- Closes a service opening in the back of a robot's column. Behind it are the ends of the lift's ropes, which a fitter adjusts now and then.
- The opening is 110 mm wide and 220 mm high, with 20 mm corner radii, in a flat painted 8 mm steel wall.
- Four M4 threads surround it, 125 mm apart across and 235 mm apart in height, centred on the opening.
- It must keep cardboard dust out and fingers away from the moving counterweight.
- It carries nothing but its own weight and a push by hand.
- Quantity: 200 a year.

A flat plate is enough here, since the wall is flat and nothing loads it. I laser-cut it from 1.5 mm 304, which needs no paint that a screwdriver could chip.

It measures 140 x 250 mm, so it laps the opening by 15 mm on every side. The screws sit at the corners, in the middle of that lap: 7.5 mm from the cover's edges and, as the opening's corners are rounded, 18.9 mm from the opening's, which leaves room for a 7.6 mm button head.

The four holes are 4.5 mm, so the cover drops on without fiddling. The corners have a 4 mm radius. Lapped on a flat wall it stops dust without a gasket, though it would not stop a water jet, and the brief asks for none.

The model, in CadQuery:

```python
"""Hatch cover. Over the ropes' ends"""

import cadquery as cq


def corners(across, along, centre=(0, 0)):
    return [(centre[0] + i * across / 2, centre[1] + j * along / 2) for i in (-1, 1) for j in (-1, 1)]


CLEAR = {3: 3.4, 4: 4.5, 5: 5.5, 6: 6.6, 8: 9, 10: 11, 12: 13.5, 16: 18}
ACCESS_T = 1.5
HATCH_W = 110
HATCH_H = 220
HATCH_LAP = 15
HATCH_HOLES = corners(HATCH_W + HATCH_LAP, HATCH_H + HATCH_LAP)

cover = (
    cq.Workplane("XY")
    .rect(HATCH_W + 2 * HATCH_LAP, HATCH_H + 2 * HATCH_LAP)
    .extrude(ACCESS_T)
    .edges("|Z")
    .fillet(4)
    .faces(">Z")
    .workplane(origin=(0, 0, ACCESS_T))
    .pushPoints(HATCH_HOLES)
    .hole(CLEAR[4])
)

result = cover
```
